A servo's lead leaves its metal case through one end wall. This part guards the lead against sharp bends and keeps a tug from reaching the solder joints.

- The lead is three wires of Ø1.1 mm side by side, 3.3 mm high in all, centred 2.7 mm below the case's seam.
- The end wall is 1 mm thick. Its notch is 2.6 mm wide, open at the seam and 5.4 mm deep; the next case tier closes it.
- Behind the wall is a recess 4.8 mm wide, with R1.1 corners at the wall.
- A circuit board's edge stands 2.1 mm inside the outer face.
- Outside, at most 6 mm may project.
- The part is threaded on the lead before soldering, then the case slides over it.
- It meets grease, damp and −10 to +45 °C.
- 5,000 a year.

The notch does the gripping. The neck is moulded 2.8 wide for a 2.6 notch, so closing the case squeezes it onto the wires. NBR gives way to this and resists grease.

The tunnel tapers from 1.3 × 3.5 at the tip to 1.0 × 3.3 at the inner end. The wires enter easily and are tight where the wall clamps them. Behind the wall, a flange 0.8 thick takes the pull. Its corners follow the recess's R1.1, and it ends 0.3 short of the board.

Outside, a nozzle 5 long shrinks from 5.2 × 5.4 to 4.2 × 4.7. It gets softer towards the tip, so the lead bends gradually. Its root is wider than the notch and stops the part from sliding inward. Neck and flange are 5.4 high and fill the notch up to the seam.

The mould parts on the mid-plane, where neither neck nor flange is an undercut, and a side core forms the tunnel.

CAD program (build123d, mm):

```python
"""Strain relief. Rubber nozzle along x; the origin is on the lead's centre line in the case's end face."""

from build123d import *

RELIEF_L, RELIEF_ROOT, RELIEF_TIP, RELIEF_EDGE_R = 5, (5.2, 5.4), (4.2, 4.7), 0.8
NECK_W = 2.6
NECK_L = 1
NECK_SQUEEZE = 0.2
FLANGE_W = 4.6
FLANGE_T = 0.8
FLANGE_R = 1.1
TUNNEL_MOUTH, TUNNEL_THROAT = (1.3, 3.5), (1, 3.3)  # the lead enters freely at the tip and is gripped at the neck


def pocket(x0, x1, width, r0, r1):
    """A rounded outline along x, with corner radius r0 at x0 and r1 at x1; the flange is cut from it."""
    with BuildSketch(mode=Mode.PRIVATE) as outline:
        for x, inward, r in ((x0, 1, r0), (x1, -1, r1)):
            with Locations([(x + inward * r, y) for y in {r - width / 2, width / 2 - r}]):
                Circle(r)
            if 2 * r < width:
                with Locations((x + inward * r, 0)):
                    Rectangle(2 * r, width - 2 * r)
        with Locations(((x0 + r0 + x1 - r1) / 2, 0)):
            Rectangle(x1 - r1 - x0 - r0, width)
    return outline.sketch


def tunnel():
    """The lead's way through the strain relief, narrowing from the tip to the flange."""
    with BuildPart(mode=Mode.PRIVATE) as way:
        for x, (width, height) in ((-NECK_L - FLANGE_T, TUNNEL_THROAT), (RELIEF_L, TUNNEL_MOUTH)):
            with BuildSketch(Plane.YZ.offset(x)):
                SlotOverall(height, width, rotation=90)
        loft(ruled=True)
    return way.part


height = RELIEF_ROOT[1]
with BuildPart() as relief:
    for x, size in ((0, RELIEF_ROOT), (RELIEF_L, RELIEF_TIP)):
        with BuildSketch(Plane.YZ.offset(x)):
            RectangleRounded(*size, RELIEF_EDGE_R)
    loft(ruled=True)
    fillet(relief.faces().sort_by(Axis.X)[-1].edges(), RELIEF_EDGE_R / 2)
    # Neck, which the notch squeezes onto the lead, and the flange behind the wall
    with BuildSketch():
        add(pocket(-RELIEF_L, -NECK_L, FLANGE_W, FLANGE_R, FLANGE_R))
        split(bisect_by=Plane.YZ.offset(-NECK_L - FLANGE_T))
        with Locations((-NECK_L, 0)):
            Rectangle(NECK_L, NECK_W + NECK_SQUEEZE, align=(Align.MIN, Align.CENTER))
    extrude(amount=height / 2, both=True)
    add(tunnel(), mode=Mode.SUBTRACT)

result = relief.part
```
